Two rigid plastic clamps hold the hinge corners of a toughened glass pane, the inner door of an incubator. Something soft has to lie between clamp and glass on both faces of both corners: four pieces a door, 8,000 a year.

Measure from the pane's corner, x along its short edge and y along the hinge edge, both into the pane. The clamp covers the glass to x = 18 and y = 62 mm. The gap on each face is 0.7 mm at the hinge edge and widens to 0.9 mm at the clamp's mouth. Two 3 mm bolts pass through at (13, 34) and (13, 53). In the glass each runs in a soft sleeve, 6 mm across and as long as the glass is thick, which must not creep out.

The pane weighs 3.8 kg, and a hand on its open edge can bring the sideways force at a corner to 56 N. The clamps lie just outside the chamber's seal, get warm, and are wiped with 70% ethanol.

Glass mustn't touch hard plastic under a bolt, and the wedge-shaped gap has to be filled along its whole width. A soft sheet does both. At 1 mm thick it is squeezed by 0.3 mm at the hinge edge and still by 0.1 mm at the mouth, so it grips everywhere.

Silicone keeps its spring when warm and stands ethanol.

The pad is 14 x 60 mm with 1 mm corner radii, and lies from x = 2 to x = 16 mm. It stays 2 mm inside the clamp's mouth and 1 mm inside its end. It needs that room, for silicone keeps its volume: a pad 17.5 mm wide would cover nearly all of the clamped area, but its section of 17.5 x 1 = 17.5 mm² would have to go into a gap of 18 x 0.8 = 14.4 mm². The surplus of 3.1 mm² would bulge over 3 mm out of the mouth, toward the chamber's seal, or force the clamp open. The 14 mm pad, squeezed to 0.8 mm, spreads to 17.5 mm and still fills the gap.

The two holes are 3.2 mm, just enough for the bolts. They are smaller than the 6 mm sleeves, so the pads shut the sleeves into the glass. The sleeves reach to x = 16 mm, just as far as the pad before it spreads.

It is a flat outline without a front or back, so one steel-rule die cuts the same piece for all four places.

CAD program (FreeCAD, mm):

```python
"""Pad between clamp (shoe) and glass.

The origin is the pane's corner; x and y run out of the pane, so the pad lies at negative x and y.
"""

import FreeCAD as App
import Part
from FreeCAD import Vector

SHOE_L = 62
SHOE_REACH = 18
SHOE_HOLES = [(-13, -34), (-13, -53)]
PAD = 1
BOLT_BORE = 3.2


def holes(points, d):
    return [Part.makeCylinder(d / 2, PAD + 2, Vector(x, y, -1)) for x, y in points]


width = SHOE_REACH - 4  # the squeezed silicone spreads into 2 mm on each side
length = SHOE_L - 2
pad = Part.makeBox(
    width, length, PAD, Vector(-SHOE_REACH / 2 - width / 2, -SHOE_L / 2 - length / 2, 0)
)
corners = [e for e in pad.Edges if abs(e.CenterOfMass.z - PAD / 2) < 1e-6]
pad = pad.makeFillet(1, corners)
pad = pad.cut(holes(SHOE_HOLES, BOLT_BORE))

result = pad
Part.show(result)
```
